The ball screw that raises a forklift robot's carriage hangs from this part, which bridges two mast channels. From the screw's axis, the channel tops reach inwards to 164 mm on each side and have M6 threads at ±182 mm across and ±37.5 mm fore and aft, true to about a millimetre after welding. The posts leave ±200 mm across, and the part must stay between their front and rear faces, 64 mm forward and 56 mm back. A bearing housing with a 70 mm body passes down through the part; its 110 mm flange, 13 mm thick with a 52 mm bore, lies on top under a motor bell, also 110 mm across and 22 mm thick, with a bore of at most 60 mm, and four M8 bolts on a 94 mm circle clamp both. Two M6 rubber buffers hang below at ±148.5 mm. The pull is 7.5 kN rated and 14 kN in a jam. Make 90 a year.

The worst section is through the housing's hole. The plate is 398 × 108 × 20 mm with a 72 mm hole, so 36 mm of width remains there. At 7.5 kN, taken at the centre, the moment is 3.75 kN × 164 mm = 0.62 kN m, or 256 MPa in the plate alone. S355 stands that by itself; S235 would rely on the parts clamped on top.

A jam at 14 kN would give 478 MPa, but the clamped flange and bell bend with the plate. Even as loose leaves they have at least 55,000 mm⁴ against its 24,000, so it keeps less than a third of the moment, at most about 145 MPa.

The outline is laser-cut and leaves 1 mm to each post. The M6 holes to the channels are 8 mm wide, so the beam can be shifted until the screw runs true. Threads for the M8 bolts and the buffers are cut in the plate.

CAD program (FreeCAD, mm):

```python
"""Lift beam. The screw's axis is at x = 0, y = 704; +y points to the rear, and the underside is at z = 0."""

import FreeCAD as App
import Part
from FreeCAD import Vector
import math

SIDES = (1, -1)
ROOMY = {5: 7, 6: 8, 8: 12, 10: 12}  # clearance holes between two weldments
POST = (60, 120)
POST_X = 230
POST_IN = POST_X - POST[0] / 2
GUIDE_Y, CHANNEL, BEAM_Z, BEAM_SCREW_X = 704, (87, 36, 12), (745, 765), 182
CHEEK_X = (141, 156)
HOUSING_D = (70, 110)
LIFT_PCD = 94


def ring(d, count, start=0):
    angles = [math.radians(start + 360 * k / count) for k in range(count)]
    return [(d / 2 * math.cos(a), d / 2 * math.sin(a)) for a in angles]


def grid(size, middle=(0, 0)):
    return [(middle[0] + i * size[0] / 2, middle[1] + j * size[1] / 2) for i in SIDES for j in SIDES]


def span(pair):
    return pair[1] - pair[0]


def middle(pair):
    return sum(pair) / 2


def holes(d, points):
    """Cylinders for round holes through the beam."""
    return [Part.makeCylinder(d / 2, span(BEAM_Z) + 2, Vector(x, y, -1)) for x, y in points]


BUFFER_AT = [(side * middle(CHEEK_X), GUIDE_Y) for side in SIDES]
BEAM_SCREWS = grid((2 * BEAM_SCREW_X, CHANNEL[0] - CHANNEL[2]), (0, GUIDE_Y))

beam = Part.makeBox(2 * (POST_IN - 1), 108, span(BEAM_Z), Vector(1 - POST_IN, GUIDE_Y - 54, 0))
upright = [e for e in beam.Edges if e.BoundBox.ZLength > span(BEAM_Z) / 2]
beam = beam.makeFillet(5, upright)

cutters = holes(HOUSING_D[0] + 2, [(0, GUIDE_Y)])
cutters += holes(8, [(x, GUIDE_Y + y) for x, y in ring(LIFT_PCD, 4, 45)])
cutters += holes(ROOMY[6], BEAM_SCREWS)
cutters += holes(6, BUFFER_AT)

result = beam.cut(cutters)
Part.show(result)
```
